This is the moving contact of a 12 kV vacuum interrupter. It carries 630 A, must break 20 kA, and meets its partner at about 0.6 m/s, then is pressed on with 1,690 N. Breaking must not burn one spot: the arc has to keep moving.

It is brazed to the end of a copper stem 20 mm thick, which has a spigot 9.9 in diameter and 2.9 long. The opposite contact will be its mirror image. Both work inside a metal shield with a bore of 56 mm; keep at least 6 mm away from it all round. Thickness may be up to 10 mm.

The interrupter is sealed for life, so nothing may give off gas. Plan for 4,500 a year.

Copper carries the current, and chromium keeps the faces from welding and wearing away. The mixed powder is pressed and sintered under vacuum, which also drives out gas. All slots run straight through, so the die forms them as it presses.

The disc is 40 mm across and 8 thick, which leaves 8 mm to the shield. Its rims are rounded to 2 mm, as sharp edges would raise the field.

Four slots, 2.5 wide, run out to the rim beside the centre instead of toward it. They force the current sideways through the petals, and its field drives the arc round. Their inner ends stay 10.25 mm from the axis, just outside the 20 mm stem, so the brazed seat is whole. A pocket 10 wide and 3 deep at the back centres the disc on the spigot.

With a face flat right across, the arc wouldn't be sure to move: the contacts might part last in the middle, over the stem, where the current runs straight through and nothing drives the arc. So the face has a recess in the middle, 24 mm wide and 1.5 deep, which reaches 2 mm past the stem all round. The partner, as the mirror image, has the same, and they touch only on the petals. The recess's mouth is rounded to 1 mm, as it faces the open gap. That leaves 3.5 mm of metal over the pocket.

The model, in CadQuery:

```python
"""Contact. Its face lies on z = 0; four slots drive the arc round the rim."""

import cadquery as cq

CONTACT_D = 40
CONTACT_T = 8
SPIGOT_D = 10
SPIGOT_L = 3
RECESS_D = 24  # wider than the stem, so that only the petals touch
RECESS_L = 1.5
RECESS_EDGE = 1

slots = (
    cq.Workplane("XY")
    .pushPoints([(11.5, 10), (-11.5, -10)])
    .slot2D(20 + 2 * 1.25, 2 * 1.25, 90)
    .pushPoints([(-10, 11.5), (10, -11.5)])
    .slot2D(20 + 2 * 1.25, 2 * 1.25)
    .extrude(CONTACT_T)
)

contact = (
    cq.Workplane("XY")
    .circle(CONTACT_D / 2)
    .extrude(CONTACT_T)
    .edges("%CIRCLE")
    .fillet(2)
    .faces(">Z")
    .workplane(origin=(0, 0, CONTACT_T))
    .hole(SPIGOT_D, SPIGOT_L)
    .faces("<Z")
    .workplane(origin=(0, 0, 0))
    .hole(RECESS_D, RECESS_L)
    .faces("<Z")
    .edges(cq.selectors.RadiusNthSelector(0))  # the recess's mouth
    .fillet(RECESS_EDGE)
    .cut(slots)
)

result = contact
```
